A hydraulic cylinder tilts a robot's boom. Its rod end hangs on a pin between two of these lugs under the boom. Sizes are from the pin's axis.

- The boom's flat underside is 77 above the axis; the lug stays on it for good.
- The rod's eye is 60 wide, and the lugs stand 61 apart.
- The pin is 50 in diameter. Its flanged head, 100 across, is held to a lug by two M10 bolts on a 78 circle, in line with the boom.
- The cylinder pushes with 172 kN and pulls with 118, shared by two lugs, at 28 to 42° to the boom's underside.
- Both pin holes must line up.
- Make 80 a year, and let either lug of a pair take the pin's head.

The force lies closer to the boom than to a right angle, so the lug is bent as well as pushed. At 28° each lug takes 76 kN along the boom, 77 mm below the weld: 5.9 kN m. A foot 220 mm long and 25 mm thick keeps that to 29 MPa, and the plate tapers to 110 mm at the far end, where little is needed.

Half of 172 kN on a 50 mm pin in 25 mm of plate presses the hole with 69 MPa. When the cylinder pulls, 33 mm of steel remains beyond the hole.

The outline is laser-cut from S355, with 45 mm radii at the free end. The pin hole is bored after welding, because heat would pull two finished holes out of line. Two M10 threads flank it in every lug, so one piece serves both sides.

The model, in OpenSCAD:

```openscad
// Boom lug, drawn upside down: the origin is on the pin's axis, midway through the plate, and the foot that meets the boom's underside is at z = -77.

$fn = 192;

THICK_T = 25;
TOP_PIN = [680, 880];
EYE_D = 50;
EYE_PCD = 78;
BOOM_Z = 957;

foot = BOOM_Z - TOP_PIN[1];
back = 110;
front = 110;
top = 58;
top_half = 55;
corner_r = 45;

function ring_of(pcd, count, start = 0) =
    [for (k = [0 : count - 1]) pcd / 2 * [cos(start + 360 * k / count), sin(start + 360 * k / count)]];

// distance from a top corner to the centre of its rounding, along the top edge
function corner_inset(run) = corner_r / tan((90 + atan2(run, top + foot)) / 2);

module holes(d, places = [[0, 0]]) {
    for (p = places)
        translate(p) circle(d = d);
}

module outline() {
    hull() {
        polygon([
            [-back, -foot],
            [front, -foot],
            [0, 0]
        ]);
        translate([top_half - corner_inset(front - top_half), top - corner_r])
            circle(corner_r);
        translate([-top_half + corner_inset(back - top_half), top - corner_r])
            circle(corner_r);
    }
}

EYE_BOLTS = ring_of(EYE_PCD, 2);

module lug() {
    rotate([90, 0, 90])
        linear_extrude(THICK_T, center = true)
            difference() {
                outline();
                holes(EYE_D);
                holes(10, EYE_BOLTS);
            }
}

lug();
```
